The base of a two-armed warehouse robot needs a level, 200 mm above the floor, that joins wheels, column posts, 17 electrical units on M4 screws and a power board on five M3 standoffs. From the base's middle (x sideways, y to the tail), two 70 mm steering drives hang at (±245, −285) on four M5 screws on an 81 mm circle; a rocking rear axle turns in blocks held by M8 screws at (±21, 178.4 and 261.6), and its 92 mm spacers pass through at (±185, 220); six posts with 19.6 mm spigots stand at x = ±140, y = −235, −60 and 160; two webs support it at x = ±150; a 60 mm square motor hangs above it at (0, 6) and ends 24 mm over its top; and a 70 mm wide button bracket is screwed on at (±22, −303). Six lugs of the covers are held on it by M4 screws at (±125, −324), (±185, −326) and (±286, −226); ten more sit on the floor plate below, and a driver has to reach their screws from above at (±286, −60, −15 and 100), (±190, 326) and (±100, 326). Half of the 190 kg bears on the rear axle, the covers leave 594 × 674 mm, tapered behind y = 120, and we build 50 a year.

About 930 N enters through the rear axle's blocks, and webs and posts have to be joined on rigidly. That suggests weldable plate: S235, 8 mm thick. The thickness gives the M8 screws one diameter of thread, so everything screws in from above without nuts.

Every feature goes straight through, so a laser cuts the outline and all openings, and the threads are then drilled and tapped, as cores of 2.5 and 3.3 mm are too narrow for a laser in 8 mm plate. Holes of 70.4 mm centre the steering drives. Holes of 100 mm leave the rocking spacers 4 mm all round. Holes of 20 mm locate the posts for welding.

Below the motor is an opening of 110 × 100 mm. At the front, a tongue 76 mm wide between two notches backs the button's bracket. Five more openings let air and leads through, with 15 mm corner radii.

CAD program (CadQuery, mm):

```python
"""Middle deck."""

import math
import cadquery as cq

CLEARANCE = {2.5: 2.9, 3: 3.4, 4: 4.5, 5: 5.5, 6: 6.6, 8: 9, 10: 11}
BASE_PLAN = ((-300, -340), (300, -340), (300, 120), (235, 340), (-235, 340), (-300, 120))
BASE_X, BASE_Y = BASE_PLAN[1][0], -BASE_PLAN[1][1]
BASE_CORNER, BASE_WALL = 35, 3
STOP_SCREW = (22, -303)
DECK_TONGUE = (38, -322)
DECK_T = 8
POST_SPIGOT = 20
POSTS = [(s * 140, y) for s in (1, -1) for y in (-235, -60, 160)]
DECK_LUGS = {"front": ((125, -324), (-125, -324)), "corner": ((185, -326), (286, -226))}  # the skirts are screwed on from above
FLOOR_LUGS = {"corner": ((286, -60),), "rear": ((286, -15), (286, 100), (190, 326), (100, 326))}
WHEELS = {"left": (245, -285), "right": (-245, -285), "rear left": (185, 220), "rear right": (-185, 220)}
STEER_D = 70
STEER_PCD = 81
ROCKER_X, ROCKER_Y = WHEELS["rear left"]  # both rear modules hang on one rocker, so that the base stands on three points
ROCKER_W = 64
ROCKER_WAY = 100
PIVOT_BUSH = (18, 17, 24, 1)
PIVOT_BLOCK = (60, 17, 32)
PIVOT_SCREW_X = 21
PIVOT_PLAY = 0.1
UNITS = {
    "Main computer": (110, 110, 72, 1580, [(-52, -175)]),
    "Arm controller": (130, 40, 100, 620, [(35, -175), (82, -175)]),
    "Wheel drive": (124, 24, 80, 420, [(-186, -140), (-213, -140), (-240, -140), (-267, -140)]),
    "Lift drive": (110, 50, 90, 650, [(-210, 45)]),
    "Converter 24 V": (110, 32, 60, 420, [(192, 45)]),
    "Converter 12 V": (110, 32, 60, 380, [(228, 45)]),
    "Safety relay": (124, 45, 100, 450, [(-138, 35)]),
    "Contactor": (64, 42, 60, 400, [(48, 134), (-48, 134), (98, 134)]),
    "Precharge unit": (64, 42, 50, 150, [(-98, 134)]),
    "Ethernet switch": (110, 28, 70, 300, [(-88, 15)]),
    "Brake resistor": (110, 30, 20, 220, [(88, 20)]),
}
EAR = 12
DECK_VENTS = ((0, -72, 210, 40), (212, 45, 70, 90), (-212, 45, 70, 90), (80, 292, 80, 36), (-80, 292, 80, 36))  # x, y and size of the ways for air and leads
POWER_BOARD_AT = (222, -140)
POWER_BOARD_HOLES = ((55, 75), (55, -75), (-55, 75), (-55, -75), (10, -10))
LIFT_Y = 6


def window(points, w, h, r):
    """Blocks with rounded corners, as thick as the deck, to cut openings with."""
    return (
        cq.Workplane()
        .pushPoints(points)
        .box(w, h, DECK_T, centered=(True, True, False))
        .edges("|Z")
        .fillet(r)
    )


def pairs(points):
    return [(s * x, y) for x, y in points for s in (1, -1)]


def unit_screws(name, place):
    return [(place[0], place[1] + s * (UNITS[name][0] + EAR) / 2) for s in (1, -1)]


def power_board_posts():
    return [(POWER_BOARD_AT[0] + x, POWER_BOARD_AT[1] + y) for x, y in POWER_BOARD_HOLES]


PIVOT_BLOCK_Y = [ROCKER_Y + s * ((ROCKER_W + PIVOT_BLOCK[1]) / 2 + PIVOT_BUSH[3] + PIVOT_PLAY) for s in (-1, 1)]

# the workplane is the top of the deck
plate = (
    cq.Workplane("XY", origin=(0, 0, DECK_T))
    .polyline(BASE_PLAN)
    .close()
    .offset2D(-(BASE_WALL + 1.5))
    .extrude(-DECK_T)
    .edges("|Z")
    .fillet(BASE_CORNER - BASE_WALL - 1.5)
)

# the tongue between these notches carries the stop button
plate = plate.cut(window(pairs([(50 + DECK_TONGUE[0] / 2, -BASE_Y)]), 100 - DECK_TONGUE[0], 130, 10))
plate = plate.pushPoints([(0, -BASE_Y)]).rect(100, 2 * (BASE_Y + DECK_TONGUE[1])).cutBlind(-DECK_T)

plate = plate.cut(window([(0, LIFT_Y + 15)], 110, 100, 15))
plate = plate.pushPoints(pairs([WHEELS["left"]])).hole(STEER_D + 0.4)
plate = plate.pushPoints(pairs([(ROCKER_X, ROCKER_Y)])).hole(ROCKER_WAY)
plate = plate.pushPoints(POSTS).hole(POST_SPIGOT)
for x, y, w, h in DECK_VENTS:
    plate = plate.cut(window([(x, y)], w, h, 15))

# ways for the driver
for x, y in [p for lugs in FLOOR_LUGS.values() for p in lugs]:
    at_side = BASE_X - abs(x) < BASE_Y - abs(y)
    places = pairs([(x + 8, y) if at_side else (x, y + 8)])
    plate = plate.pushPoints(places).slot2D(16 + 14, 14, 0 if at_side else 90).cutBlind(-DECK_T)

plate = (
    plate.pushPoints(pairs([WHEELS["left"]]))
    .rect(STEER_PCD / math.sqrt(2), STEER_PCD / math.sqrt(2), forConstruction=True)
    .vertices()
    .hole(CLEARANCE[5])
)
plate = plate.pushPoints(pairs([(PIVOT_SCREW_X, y) for y in PIVOT_BLOCK_Y])).hole(8)
plate = plate.pushPoints(pairs([STOP_SCREW])).hole(5)
plate = plate.pushPoints([p for name, unit in UNITS.items() for place in unit[4] for p in unit_screws(name, place)]).hole(4)
plate = plate.pushPoints(power_board_posts()).hole(3)
plate = plate.pushPoints([*DECK_LUGS["front"], *pairs(DECK_LUGS["corner"])]).hole(4)

result = plate
```
